This insulating base carries six one-inch plug-on breakers, three a side. Modules join at 76.2 mm pitch for panels of several lengths; 24,000 a year. Heights are from the earthed steel wall behind, x and y from the module's middle.

- Breakers: rows at y 0 and ±25.4; heels hook in at x ±70 and stop at height 16. Blades 23 x 2.5 at x 0, tips at 43, 15 in front of the hook rails.
- Front bars: 32 x 2.5, centred at x ±35.5, backs at 9, 6.6 x 14.6 openings at (-34, 25.4), (34, -25.4). Flat fingers at the same height carry their blades: phase A's, from the bar at -x, at y 25.4, and phase C's, from the bar at +x, at y -25.4. A's finger reaches y 42.4, past the seam, and toward its bar its edge slants on from (-12, 42.4) to (-20.5, 46.4); the edge of C's slants from (2, -13.6) to (20.5, 1.4).
- Rear bar: height 2 to 4.5, its blade rising at y 0.
- Rear insulator: 5 mm barbed post at y -8.2, catching at 12.5.
- Neutral bars: slid in lengthwise; foot 15 x 2.2 at x ±100.5, underside at 4, wire holes from 8.45 up.
- Neutral liners: plastic sheets 1.5 thick on the wall under the neutral bars' shelves, x ±81 to ±119.5; they close the shelves' openings and keep the neutral 12.7 from the steel.

Neighbouring blades, with their fingers, are different phases: 19.1 mm through air, 31.8 over surfaces. Copper runs warm.

Six spaces make the repeating unit, so one mould serves every panel length. Flame-retardant glass-filled PBT stands warm copper and insulates it.

The blades are 25.4 - 2.5 = 22.9 mm apart, but phase C's finger passes 3.6 mm from the rear bar's blade, too near both in air and over the surface. Walls 19 mm above the deck force the surface path up and down, 2 x 19 = 38 mm. In air they rise 16.5 mm above the finger: 16.5 + 1.9 across the top + 1.0 to the blade = 19.4 mm, just over the 19.1, so they must not be made lower. At each seam a thin blade runs into a slot in the next module's wall, so the barrier has no break.

The module's deck is 76 mm long, which leaves a 0.2 mm seam. Two snap arms 1.6 mm thick bend 0.7 mm over about 12 mm: 1.5 x 1.6 x 0.7 / 12.2² = 1.1% strain.

A hollow boss passes through each front bar and is heat staked to 8 x 16 mm, wider than the opening. Lips hold the neutral bars' feet and end at 8.3 mm, just below the wire holes. Openings under the lips and hook windows let a straight-pull tool form them without slides. The rails are hollow, with walls of about 2.5 mm.

The part in CadQuery (millimetres):

```python
"""Pan module."""

import math
import cadquery as cq

SIDES = (-1, 1)
DRAFT, SHUT_OFF = 0.5, 3
SPACE = 25.4
MODULE = 3 * SPACE
SEAM = 0.1
TONGUE_X = 57
TONGUE_L = 28
PAN_X, PAN_WALL, SHELF_H, DECK_H = 119.5, 2.5, 4, 9
LIP_L, LIP_T, LIP_REACH, BAR_PLAY = 12, 1.9, 1.7, 0.2  # the neutral bars slide in lengthwise under lips, which stay below the wire ports
OUTER_LIPS_Y, INNER_LIPS_Y = (-23, 28), (24.2,)
RIB_T = 2
BUS_RIB_X = 20
PLATE_RIB_X = 45
CATCH_Y, SNAP_T, SNAP_H, SNAP_LEAD, SNAP_BARB, SNAP_LAND = 10, 1.6, 8, 3.5, 0.8, 0.6  # from module to module
BACKER_L, BACKER_R, BACKER_H, THIN_WALL, SHELF_RIB_Y, SHELF_RIB_H = 24, 6, 26, 1.8, 17, 2.5
CROSS_WALLS_Y, RETAINER_X, RETAINER_BOSS, RETAINER_HOLE, RAIL_HOLE_X = (SPACE - 6.5, -SPACE - 5), 7, 6.5, 3.5, 66
RAIL_X0, RAIL_X1, RAIL_H = 60.5, 80.5, 28
WINDOW_X0, WINDOW_X1, WINDOW_L, WINDOW_H = 65, 75, 15, 16
BARRIER_X, BARRIER_T, BARRIER_H = 15, 2.2, RAIL_H  # between the phases of a 240 V panelboard: 19.1 through air, 31.8 over the surface
BLADE_L, BLADE_H, SHEATH_T = 17, 26, 1.5  # at each seam the barrier between phases A and C is lapped
BOSS_X, BOSS_W, BOSS_L, BOSS_H, BOSS_BRIM = 34, 8, 16, 15.5, 0.9  # the heads, heat staked over the front bars
POST_Y = -8.2
POST_D = 5
POST_LEDGE = 12.5
SOCKET_D = 10
INSULATOR_T = 2
BUS_T = 2.5
BUS_H = DECK_H + BUS_T
STAB_W = 23
NEUTRAL_X = 100.5
NEUTRAL_FOOT_W, NEUTRAL_FOOT_T = 15, 2.2  # the foot carries the current past the ports


def tan(angle):
    return math.tan(math.radians(angle))


def outline(plane, points):
    """A closed wire on a workplane through (x, y) or (x, y, corner radius)."""
    corners = [cq.Vector(p[0], p[1]) for p in points]
    path = plane
    for i, (corner, point) in enumerate(zip(corners, points)):
        radius = point[2] if len(point) > 2 else 0
        back = (corners[i - 1] - corner).normalized()
        ahead = (corners[(i + 1) % len(corners)] - corner).normalized()
        half = back.getAngle(ahead) / 2
        reach = radius / math.tan(half)
        start = corner + back * reach
        path = path.lineTo(start.x, start.y) if i else path.moveTo(start.x, start.y)
        if radius:
            middle = corner + (back + ahead).normalized() * (radius / math.sin(half) - radius)
            end = corner + ahead * reach
            path = path.threePointArc((middle.x, middle.y), (end.x, end.y))
    return path.close()


def folded(plane, path, t, r):
    """The section of a strip of thickness t along a middle line, with inside radius r at every bend."""
    path = [cq.Vector(*p) for p in path]
    ways = [(b - a).normalized() for a, b in zip(path, path[1:])]
    left, right = [], []
    for point, a, b in zip(path, ways[:1] + ways, ways + ways[-1:]):
        along = (a + b) * (t / 2 / (1 + a.dot(b)))
        turn = a.cross(b).z
        radii = (0, 0) if abs(turn) < 1e-9 else (r, r + t) if turn > 0 else (r + t, r)
        left.append((point.x - along.y, point.y + along.x, radii[0]))
        right.append((point.x + along.y, point.y - along.x, radii[1]))
    return outline(plane, left + right[::-1])


def along_x(points, x0, x1):
    """Extrudes an outline drawn in (y, z)."""
    return outline(cq.Workplane("YZ", origin=(x0, 0, 0)), points).extrude(x1 - x0)


def along_y(points, y0, y1):
    """Extrudes an outline drawn in (x, z)."""
    return outline(cq.Workplane("XZ", origin=(0, y1, 0)), points).extrude(y1 - y0)


def along_z(points, z0, z1, draft=0):
    """Extrudes an outline drawn in (x, y); with draft it narrows from z0 to z1."""
    return outline(cq.Workplane("XY", origin=(0, 0, z0)), points).extrude(z1 - z0, taper=draft)


def block(x0, x1, y0, y1, z0, z1, draft=0, r=0):
    return along_z([(x0, y0, r), (x1, y0, r), (x1, y1, r), (x0, y1, r)], z0, z1, draft)


def rib(x0, x1, y0, y1, z0, z1):
    return block(x0, x1, y0, y1, z0, z1, DRAFT)


def pegs(places, d, z0, z1):
    """Drafted round pegs, which narrow from z0 to z1."""
    height = abs(z1 - z0)
    way = cq.Vector(0, 0, 1 if z1 > z0 else -1)
    return cq.Workplane("XY").newObject(
        [cq.Solid.makeCone(d / 2, d / 2 - height * tan(DRAFT), height, cq.Vector(x, y, z0), way) for x, y in places])


def bar_lip(pan, x, way, y):
    """A lip beside the edge of a neutral bar's foot at x. It reaches over the foot along `way`, above a window for the mould."""
    at = lambda d: x + way * (d - BAR_PLAY)
    top = NEUTRAL_CATCH + LIP_T
    side = [(at(0), SHELF_H), (at(0), NEUTRAL_CATCH), (at(LIP_REACH), NEUTRAL_CATCH), (at(LIP_REACH - 0.2), top, 0.5), (at(0.3 - LIP_T), top, 1), (at(-LIP_T), SHELF_H)]
    window = block(at(0), at(LIP_REACH + 0.3), y - LIP_L / 2, y + LIP_L / 2, UNDER_SHELF, SHELF_H)
    lip = along_y(side, y - LIP_L / 2, y + LIP_L / 2).intersect(
        block(x - 5, x + 5, y - LIP_L / 2, y + LIP_L / 2, SHELF_H, top + 1, SHUT_OFF))
    return pan.cut(window).union(lip)


def bus_boss(pan, x, y):
    """A hollow boss, drawn as heat staked over a front bar. It is moulded straight, 6.2 x 14.2 and up to height 18.2, so that the bar can pass."""
    def section(inset, z0, z1, r=0):
        u, v = BOSS_W / 2 - inset, BOSS_L / 2 - inset
        return block(x - u, x + u, y - v, y + v, z0, z1, DRAFT, r)

    shank = section(BOSS_BRIM, DECK_H, BOSS_H, 1.1)
    head = section(0, BUS_H, BOSS_H, 1.2)
    # The bore is widest at the top
    bore = section(BOSS_BRIM + THIN_WALL - (BOSS_H - DECK_H) * tan(DRAFT), BOSS_H, DECK_H)
    return pan.union(shank).union(head).cut(bore)


NEUTRAL_CATCH = SHELF_H + NEUTRAL_FOOT_T + BAR_PLAY
NEUTRAL_X0, NEUTRAL_X1 = NEUTRAL_X - NEUTRAL_FOOT_W / 2, NEUTRAL_X + NEUTRAL_FOOT_W / 2
MODULE_LIPS = [lip for s in SIDES for lip in (*((s * NEUTRAL_X1, -s, y) for y in OUTER_LIPS_Y), *((s * NEUTRAL_X0, s, y) for y in INNER_LIPS_Y))]
WINDOWS = [(s * (WINDOW_X0 + WINDOW_X1) / 2, k * SPACE) for s in SIDES for k in (-1, 0, 1)]
WINDOW_W, UNDER_DECK, UNDER_SHELF, UNDER_RAIL = WINDOW_X1 - WINDOW_X0, DECK_H - PAN_WALL, SHELF_H - PAN_WALL, RAIL_H - PAN_WALL


def pan_section(y0, y1):
    """Bus deck, two hollow hook rails and two shelves for the neutral bars, which rest on liners."""
    lean = RAIL_H * tan(2 * DRAFT)
    side = [(RAIL_X0 + 0.2, 0), (RAIL_X0, UNDER_DECK), (RAIL_X0 + lean, RAIL_H, 1), (RAIL_X1 - lean, RAIL_H, 1), (RAIL_X1, SHELF_H), (PAN_X - 0.1, SHELF_H),
            (PAN_X, UNDER_SHELF), (RAIL_X1 + 0.1, UNDER_SHELF), (RAIL_X1, 0)]
    pan = block(-RAIL_X0 - 1, RAIL_X0 + 1, y0, y1, UNDER_DECK, DECK_H)
    for s in SIDES:
        pan = pan.union(along_y([(s * x, *rest) for x, *rest in side], y0, y1))
        pan = pan.cut(block(s * (RAIL_X0 + PAN_WALL), s * (RAIL_X1 - PAN_WALL), y0 - 2, y1 - 1.5, 0, UNDER_RAIL, 2 * DRAFT, 1))
    return pan.intersect(block(-PAN_X - 5, PAN_X + 5, y0, y1, 0, RAIL_H + 1, DRAFT))


def deck_ribs(pan, y0, y1):
    """Under the deck, two ribs bear on the rear bar and two on the insulator"""
    for s in SIDES:
        pan = pan.union(rib(s * BUS_RIB_X, s * (BUS_RIB_X + RIB_T), y0, y1, UNDER_DECK, INSULATOR_T + BUS_T))
        pan = pan.union(rib(s * PLATE_RIB_X, s * (PLATE_RIB_X + RIB_T), y0, y1, UNDER_DECK, INSULATOR_T))
    return pan


def pan_socket(pan, y, blade_end):
    """The lower end of a module: a tongue under its neighbour's deck, a blade in its barrier, and ribs for its snap arms"""
    pan = pan.union(block(-TONGUE_X, TONGUE_X, y - TONGUE_L, y + PAN_WALL, INSULATOR_T + BUS_T, UNDER_DECK, r=1))
    pan = pan.union(rib(BARRIER_X - BARRIER_T / 2, BARRIER_X + BARRIER_T / 2, y - BLADE_L, blade_end, UNDER_DECK, BLADE_H))
    for s in SIDES:
        pan = pan.union(rib(s * (RAIL_X1 - PAN_WALL - 1.7), s * (RAIL_X1 - 1), y + CATCH_Y, y + CATCH_Y + RIB_T, RAIL_H - 1, 0))
    return pan


def pan_plug(pan, y):
    """The upper end of a module: two snap arms"""
    x, catch = RAIL_X1 - PAN_WALL - 1.8, y + 2 * SEAM + CATCH_Y + RIB_T
    barb = [(x - SNAP_T, catch), (x + SNAP_BARB, catch), (x + SNAP_BARB, catch + SNAP_LAND), (x - 0.4, catch + SNAP_LEAD), (x - SNAP_T, catch + SNAP_LEAD)]
    for s in SIDES:
        arm = rib(s * (x - SNAP_T), s * x, y - 1, catch + SNAP_LAND, 0, SNAP_H)
        pan = pan.union(arm.union(along_z([(s * u, v) for u, v in barb], 0, SNAP_H, DRAFT)))
    return pan


def pan_spaces(pan, y0, y1):
    """Three rows of spaces: hook windows, barriers between the phases, bosses and lips for the bars."""
    edge, slot, half = BARRIER_T / 2, BARRIER_T / 2 + BAR_PLAY, WINDOW_L / 2
    for x, y in WINDOWS:
        x0, x1 = x - WINDOW_W / 2, x + WINDOW_W / 2
        # a stirrup stops the breaker's heel
        pan = pan.union(block(x0, x1, y - half - 1.8, y + half + 1.8, UNDER_RAIL, WINDOW_H - 2, SHUT_OFF))
        window = [(y + half - 0.3, WINDOW_H, 0.3), (y + half, RAIL_H), (y - half, RAIL_H), (y - half + 0.3, WINDOW_H, 0.3)]
        pan = pan.cut(along_x(window, x0, x1))
    for lip in MODULE_LIPS:
        pan = bar_lip(pan, *lip)
    for s in SIDES:
        pan = pan.cut(
            cq.Workplane("XY", origin=(0, 0, UNDER_RAIL))
            .pushPoints([(s * RAIL_HOLE_X, t * SPACE / 2) for t in SIDES])
            .circle(RETAINER_HOLE / 2)
            .extrude(PAN_WALL)
        )

        # A D-shaped wall backs the neutral bar
        def backer(root, inset, z0, z1):
            x, y, r = NEUTRAL_X0 - BAR_PLAY - inset, BACKER_L / 2 - inset, BACKER_R - inset
            return along_z([(s * root, -y), (s * x, -y, r), (s * x, y, r), (s * root, y)], z0, z1, DRAFT)

        pan = pan.union(backer(RAIL_X1 - 1, 0, SHELF_H, BACKER_H))
        pan = pan.cut(backer(RAIL_X1, THIN_WALL, BACKER_H, SHELF_H))
        pan = pan.union(block(s * (NEUTRAL_X1 + BAR_PLAY), s * (PAN_X - 0.1), SHELF_RIB_Y, SHELF_RIB_Y + RIB_T, SHELF_H, SHELF_H + SHELF_RIB_H))
        pan = bus_boss(pan, s * BOSS_X, -s * SPACE)
    pan = deck_ribs(pan, y0 + 1, y1 - TONGUE_L - 0.5)
    above, below = CROSS_WALLS_Y
    sections = [
        folded(cq.Workplane("XY", origin=(0, 0, z)), [(BARRIER_X, above), (BARRIER_X, -1), (4, POST_Y - 1.5)], BARRIER_T - 2 * lean, 7 + lean).val()
        for z, lean in ((DECK_H, 0), (BARRIER_H, 0.15))
    ]
    pan = pan.union(cq.Workplane(obj=cq.Solid.makeLoft(sections, True)))
    pan = pan.union(rib(-BARRIER_X - edge, -BARRIER_X + edge, below - edge, above + edge, DECK_H, BARRIER_H))
    pan = pan.union(rib(BARRIER_X - slot - SHEATH_T, BARRIER_X + slot + SHEATH_T, above - edge, y1 - SEAM, DECK_H, BARRIER_H))
    pan = pan.cut(block(BARRIER_X - slot, BARRIER_X + slot, y1 - BLADE_L, y1 + 1, UNDER_DECK, BLADE_H + BAR_PLAY, DRAFT))
    pan = pan.union(rib(-BARRIER_X, -3, POST_Y - edge, POST_Y + edge, DECK_H, BARRIER_H))
    for y in CROSS_WALLS_Y:
        pan = pan.union(rib(-BARRIER_X, BARRIER_X, y - edge, y + edge, DECK_H, BARRIER_H))
    seats = [(s * RETAINER_X, y) for s in SIDES for y in CROSS_WALLS_Y]  # for the screws of a breaker retainer
    pan = pan.union(pegs(seats, RETAINER_BOSS, DECK_H, BARRIER_H))
    pan = pan.cut(pegs(seats, RETAINER_HOLE, BARRIER_H, DECK_H))
    pan = post_socket(pan, POST_Y, BARRIER_H)
    return pan.cut(block(-STAB_W / 2 - 0.3, STAB_W / 2 + 0.3, -BUS_T / 2 - 0.4, BUS_T / 2 + 0.3, UNDER_DECK, DECK_H))


def post_socket(pan, y, top, x=0):
    """Takes the barbed post of a rear insulator."""
    pan = pan.union(pegs([(x, y)], SOCKET_D, DECK_H, top))
    pan = pan.cut(pegs([(x, y)], POST_D + 2, top, POST_LEDGE))
    return pan.cut(pegs([(x, y)], POST_D + 0.3, UNDER_DECK, POST_LEDGE))


y0, y1 = SEAM - MODULE / 2, MODULE / 2 - SEAM
pan = pan_section(y0, y1)
pan = pan_spaces(pan, y0, y1)
pan = pan_socket(pan, y0, CROSS_WALLS_Y[1] + BARRIER_T / 2)
pan = pan_plug(pan, y1)

result = pan
```
